When a hanging pallet carrier hands over its load, four props rise from the station and hold its base. This part is the face that a prop presses on.

- It belongs to a base tube 80 mm wide, 60 mm high, with a 4 mm wall. A 50 mm hole in the tube's lower wall is available.
- A foot of the conveyor deck stands on the tube's top, its centre 10 mm to one side of the hole's.
- The prop has a flat top and must meet this part before it meets the tube.
- Nothing may hang more than 10 mm below the tube.
- Load: 1,000 kg, 400 mm off centre, on two props 330 mm out: 5.9 kN each, many times a day.
- 480 a year.

A prop that pushed on the tube itself would bend its 4 mm wall at every handover, and the load would have to go round through the side walls. I lead it straight up instead. A solid S355 bar passes through the hole and ends against the inside of the top wall, right under the deck's foot.

That makes it 60 mm long: 56 mm from the tube's underside to the top wall's inner face, and 4 mm standing out below, so that the prop meets the seat and not the tube. It is 49.6 mm in diameter, which drops into the 50 mm hole and leaves a narrow gap for the weld. The face carries 5.9 kN at about 3 MPa.

Both ends are faced on the lathe and get a 0.5 mm chamfer. The lower face stays free of paint, which the props would only scrape off.

The part in build123d (millimetres):

```python
"""Docking seat. A flat face for a station's prop. It stands under a foot of the deck, from below the base tube up to that tube's top wall."""

from build123d import *

LEAD_IN = 1
BASE = (80, 60, 4)
DOCK_D = 50
DOCK_PROUD = 4
UP = (Align.CENTER, Align.CENTER, Align.MIN)


def rounds(places, d, length, mode=Mode.ADD):
    """Cylinders that stand on the places."""
    with Locations(*places):
        Cylinder(d / 2, length, align=UP, mode=mode)


DOCK_L = DOCK_PROUD + BASE[1] - BASE[2]

with BuildPart() as seat:
    rounds([(0, 0, 0)], DOCK_D - 0.4, DOCK_L)
    chamfer(seat.edges().filter_by(GeomType.CIRCLE), LEAD_IN / 2)

result = seat.part
```
